To reload a sealant gun, the user pulls its 8 mm rod back with two gloved fingers, with up to 100 N, by a handle on the rod's tail. From the rod's rear end, a 3 × 14 mm spring pin crosses it 8 mm ahead, and a 4 × 14 mm stop pin crosses it 31 mm ahead; that stop pin takes the feed thrust and must land on a plate in front of it before the handle does, without ever loading the handle. More than 40 mm below the rod axis, the grip allows the handle to reach no further than 24 mm ahead of the rod's end; it will be dropped, get wet and be smeared with sealant, and 50,000 are needed a year.

A pull of 100 N is light work for moulded PA6-GF30, which also stands knocks and damp. The pull goes through the 3 mm pin, which bears on about 2.8 mm of wall at each side: 100 / (3 × 5.6) = 6 MPa.

The rod enters a tapered socket 32 mm deep and butts on a 3 mm web, so pushing does not load the pin. The socket's mouth ends 1 mm behind the stop pin's front. A notch there clears the pin by 0.5 mm, so thrust never reaches the plastic.

The finger hook hangs to one side of the rod and opens forward. It leaves nearly 40 mm of height for two gloved fingers, and its tip ends 22 mm ahead of the rod's end, clear of the grip. The hook is 11 mm thick, with pockets from both sides down to a 4 mm web, which keeps the moulded walls even. A raised rim finishes the sleeve's rear end.

CAD program (FreeCAD, mm):

```python
"""Hook, about the mouth of its sleeve: x runs back along the rod's axis, y up. The rod's rear end lies at x = 32."""

import math

import FreeCAD as App
import Part
from FreeCAD import Vector

GUIDE_D = 8.2
WEB_HALF = 2
DRAFT, POCKET_DRAFT, POCKET_R = 2, 5, 0.6
HOOK_D = 15
HOOK_L = 50
HOOK_RIM_D, HOOK_RIM_L, HOOK_HALF = 17, 3, 5.5
HOOK_SEAT, HOOK_WEB, HOOK_CORE_D = 32, 3, 9  # the rod's end butts on a web
HOOK_PIN_X = 24
HOOK_PIN_D = 3
STOP_PIN_D = 4
STOP_PIN_X, STOP_PIN_PLAY = 1, 0.5  # it lies free in a notch of the hook's mouth, and stands 1 ahead of it
HOOK = [(7, -3), (7, -6.5), (29, -7.5, 14), (30, -44, 20), (10, -47.5, 3), (10, -55, 3), (38, -47.5, 35), (55, -26, 1.5), (46, -24.5, 2), (48.5, -3)]
HOOK_POCKETS = [[(23, -8.5, 0.8), (31.5, -12.5, 9), (32.5, -22, 1), (43.5, -22, 1), (45.5, -8.5, 1)],
                [(32.5, -24.5, 1), (32.3, -45.5, 20), (13.5, -49.5, 1), (13.5, -51.8, 1), (37, -45.5, 30), (50, -28, 1)]]


def outline(corners, z=0, inset=0):
    """A wire through corners (x, y) or (x, y, radius) at height z; an anticlockwise one shrinks by inset."""
    points = [Vector(x, y, z) for x, y, *_ in corners]
    stops = []
    for i, (x, y, *radius) in enumerate(corners):
        u = (points[i] - points[i - 1]).normalize()
        v = (points[(i + 1) % len(points)] - points[i]).normalize()
        corner = points[i] + Vector(0, 0, 1).cross(u + v) * (inset / (1 + u.dot(v)))
        if radius:
            half_turn = u.getAngle(v) / 2
            r = radius[0] - math.copysign(1, u.cross(v).z) * inset
            reach = r * math.tan(half_turn)
            middle = corner + (v - u).normalize() * (r / math.cos(half_turn) - r)
            stops.append((corner - u * reach, middle, corner + v * reach))
        else:
            stops.append((corner,))
    edges = []
    for stop, following in zip(stops, stops[1:] + stops[:1]):
        if len(stop) == 3:
            edges.append(Part.Arc(*stop).toShape())
        edges.append(Part.LineSegment(stop[-1], following[0]).toShape())
    return Part.Wire(edges)


def turned(profile):
    """A round body through corners (x, r) about x."""
    return Part.Face(outline(profile)).revolve(Vector(0, 0, 0), Vector(1, 0, 0), 360)


def drafted(corners, height, angle):
    """An outline, extruded up from z = 0; it narrows by a positive angle."""
    inset = height * math.tan(math.radians(angle))
    return Part.makeLoft([outline(corners), outline(corners, height, inset)], True, True)


def round_rim(solid, z, radius):
    """Fillets all edges that lie at height z."""
    rim_edges = [edge for edge in solid.Edges if all(abs(vertex.Z - z) < 1e-4 for vertex in edge.Vertexes)]
    return solid.makeFillet(radius, rim_edges)


def slab(corners, half, edge):
    """An outline, drafted both ways from the parting, with rounded rims."""
    upper = round_rim(drafted(corners, half, DRAFT), half, edge)
    return upper.fuse(upper.mirror(Vector(0, 0, 0), Vector(0, 0, 1)))


def pocket(corners, depth=8):
    """What the die sinks into both sides, down to the web."""
    core = round_rim(drafted(corners, depth, -POCKET_DRAFT), 0, POCKET_R)
    lower = core.mirror(Vector(0, 0, 0), Vector(0, 0, 1))
    return core.translated(Vector(0, 0, WEB_HALF)), lower.translated(Vector(0, 0, -WEB_HALF))


def make_hook_cores():
    """The socket for the rod, and the hollow behind its web."""
    web, r = HOOK_SEAT + HOOK_WEB, HOOK_CORE_D / 2
    return (turned([(0, 0), (0, GUIDE_D / 2 + 0.3), (HOOK_SEAT, GUIDE_D / 2, 0.8), (HOOK_SEAT, 0)]),
            turned([(web, 0), (web, r - 0.3, 1), (HOOK_L, r), (HOOK_L, 0)]))


r, rim = HOOK_D / 2, HOOK_RIM_D / 2
hook = slab(HOOK, HOOK_HALF, edge=1.2)
for corners in HOOK_POCKETS:
    for side in pocket(corners):
        hook = hook.cut(side)
hook = hook.fuse(turned([(0, 0), (0, r - 0.8), (0.8, r), (HOOK_L - HOOK_RIM_L - 1, r), (HOOK_L - HOOK_RIM_L, rim), (HOOK_L - 1, rim), (HOOK_L, rim - 1), (HOOK_L, 0)]))
hook = hook.removeSplitter()
for core in make_hook_cores():
    hook = hook.cut(core)
pin_hole = Part.makeCylinder(HOOK_PIN_D / 2, 2 * rim, Vector(HOOK_PIN_X, 0, -rim))
notch_r = STOP_PIN_D / 2 + STOP_PIN_PLAY
notch_end = Part.Arc(Vector(STOP_PIN_X, -notch_r, -rim), Vector(STOP_PIN_X + notch_r, 0, -rim), Vector(STOP_PIN_X, notch_r, -rim))
notch_sides = Part.makePolygon([Vector(STOP_PIN_X, notch_r, -rim), Vector(-STOP_PIN_X, notch_r, -rim),
                                Vector(-STOP_PIN_X, -notch_r, -rim), Vector(STOP_PIN_X, -notch_r, -rim)])
notch = Part.Face(Part.Wire([notch_end.toShape()] + notch_sides.Edges)).extrude(Vector(0, 0, 2 * rim))

result = hook.cut(pin_hole).cut(notch).removeSplitter()
Part.show(result)
```
